Behind the pallet on a truck's forks stands a backrest frame, and a control module needs a shield and a mounting place in its right half. The datum is the plane of the pallet's face and the top of the frame's lower rail. That rail is 35 mm deep, and the underside of the upper one is 562 mm above it. The frame's side plate is 415 mm right of the centre line, and the nearest slat 60 mm. The module is 110 x 140 x 50 mm, weighs 0.6 kg and has two M5 screws 126 mm apart, one above the other; it is fitted from behind. The frame takes the pallet's push, so the panel only sees knocks and shaking. 300 a year.

The panel must shield the module without becoming the surface that pallets lean on. Its front therefore stands 5 mm behind the pallet's plane, and the rails touch first.

It is 5 mm mild steel sheet, laser-cut and folded. That thickness holds an M5 thread, so the module screws on from behind and no nut or screw head shows on the pallet's side. Both upright edges are folded back 30 mm. They stiffen the sheet against shaking and give its foot a channel shape, which is welded to the lower rail.

The panel is 272 mm wide, from 135 to 407 mm right of the centre line, so it clears the frame's side plate by 8 mm and leaves room beside the module for its leads. It is 537 mm high and stops 25 mm short of the upper rail. Near the top is a hand hole of 115 x 25 mm.

The part in FreeCAD (millimetres):

```python
"""Rest panel. x runs toward the pallet, whose face is at x = 1323; y runs to the left from the centre line; z runs up, and the lower rail's top is at z = 600."""

import FreeCAD as App
import Part
from FreeCAD import Vector

MODULE_CASE = (110, 140, 50)
REACH_IN = 60
FORK_FACE = 1263 + REACH_IN
FRAME_W = 830
REST_T = 10
REST_PANEL_T = 5
REST_TOP = 1180
REST_RAIL_Z = 590


def both(v):
    return (-v, v)


def rounded(box, r, chosen):
    """The box with its chosen edges rounded to radius r."""
    return box.makeFillet(r, [e for e in box.Edges if chosen(e)])


def ears(size):
    """The two screw holes of a cased unit."""
    return [(0, v) for v in both(size[1] / 2 - 7)]


REST_Y = FRAME_W / 2
REST_CLEAR = REST_TOP - 8 - 2 * REST_T - REST_RAIL_Z
IO_AT = (-275, 760)

x, z = FORK_FACE - REST_PANEL_T, REST_RAIL_Z + REST_T
y0, y1 = -REST_Y + 8, -135
height = REST_CLEAR - 25

# panel with both sides folded back, inner bend radius equal to the sheet thickness
outer = Part.makeBox(30, y1 - y0, height, Vector(x - 30, y0, z))
outer = rounded(outer, 2 * REST_PANEL_T,
                lambda e: e.BoundBox.ZLength > 1 and e.CenterOfMass.x > x - 1)
inner = Part.makeBox(30, y1 - y0 - 2 * REST_PANEL_T, height + 2,
                     Vector(x - REST_PANEL_T - 30, y0 + REST_PANEL_T, z - 1))
inner = rounded(inner, REST_PANEL_T,
                lambda e: e.BoundBox.ZLength > 1 and e.CenterOfMass.x > x - REST_PANEL_T - 1)
sheet = outer.cut(inner)

# hand hole
hand_hole = Part.makeBox(REST_PANEL_T + 2, 115, 25, Vector(x - REST_PANEL_T - 1, -330, 1075))
hand_hole = rounded(hand_hole, 12, lambda e: e.BoundBox.XLength > 1)
sheet = sheet.cut(hand_hole)

# screw holes
for u, v in ears(MODULE_CASE):
    base = Vector(x - REST_PANEL_T - 1, IO_AT[0] + u, IO_AT[1] + v)
    sheet = sheet.cut(Part.makeCylinder(5 / 2, REST_PANEL_T + 2, base, Vector(1, 0, 0)))

result = sheet.removeSplitter()
Part.show(result)
```
